Conveyor, ejector and chopper drums each need a stub that carries their undriven end in a bearing. Measured outward from the end of the drum's tube, which is mild steel with a bore of 100 mm, a fixed side plate lies from 20 to 32 mm; the drum slides in sideways along a slot in it, 36 mm wide. The bearing's inner ring, bore 25 mm, lies from 34 to 68 mm. The stub turns with the drum, at up to 1,200 rpm, in wet and dirty surroundings, and takes a radial load of up to 4.4 kN at the middle of the ring. One machine has 17 such drums, which makes 102 stubs a year.

The stub has to fill a 100 bore at one end and a 25 bearing at the other, so I turn it in one piece from S355, which welds well to the tube.

- A disc of 99.6 × 15 slips into the tube, flush with its end, where it is welded.
- The neck is 32 in diameter and leaves 2 on each side in the slot. At the disc it sees 4.4 kN × 51 mm = 224 N m, or 70 MPa.
- The neck is 34 long, so its shoulder meets the inner ring 2 beyond the side plate and the ring can't rub on the plate.
- The seat is 25 in diameter, turned to h7 so that the ring slides on without play to speak of, and 36 long, 2 more than the ring. At its shoulder the stress is 4.4 kN × 17 mm / 1,534 mm³ = 49 MPa.

The outer edges have 0.5 chamfers, which help the bearing on. The piece is painted with the drum after welding, but with the seat masked: a coat of only 0.05 would make it 25.1, and the ring wouldn't go on.

CAD program (FreeCAD, mm):

```python
"""Drum journal. z points outward from the disc's inner face, which lies 15 inside the end of the drum's tube."""

import FreeCAD as App
import Part
from FreeCAD import Vector

SHAFT_D = 25
UCFL_HEIGHT = 36
CHEEK_T = 12
DRUM = ("tube", 110, 5)
DRUM_GAP = 20
JOURNAL_NECK = 32

outside = [(DRUM[1] - 2 * DRUM[2] - 0.4, 15), (JOURNAL_NECK, DRUM_GAP + CHEEK_T + 2), (SHAFT_D, UCFL_HEIGHT)]
edge = 0.5

disc_r, neck_r, shaft_r = [d / 2 for d, _ in outside]
disc_top = outside[0][1]
neck_top = disc_top + outside[1][1]
shaft_top = neck_top + outside[2][1]

# Half the section, from the shaft's end down to the disc's inner face. Outer corners are chamfered.
points = [
    Vector(0, 0, 0),
    Vector(0, 0, shaft_top),
    Vector(shaft_r - edge, 0, shaft_top),
    Vector(shaft_r, 0, shaft_top - edge),
    Vector(shaft_r, 0, neck_top),
    Vector(neck_r - edge, 0, neck_top),
    Vector(neck_r, 0, neck_top - edge),
    Vector(neck_r, 0, disc_top),
    Vector(disc_r - edge, 0, disc_top),
    Vector(disc_r, 0, disc_top - edge),
    Vector(disc_r, 0, edge),
    Vector(disc_r - edge, 0, 0),
]
half_section = Part.Face(Part.makePolygon(points + points[:1]))

result = half_section.revolve(Vector(0, 0, 0), Vector(0, 0, 1), 360)
Part.show(result)
```
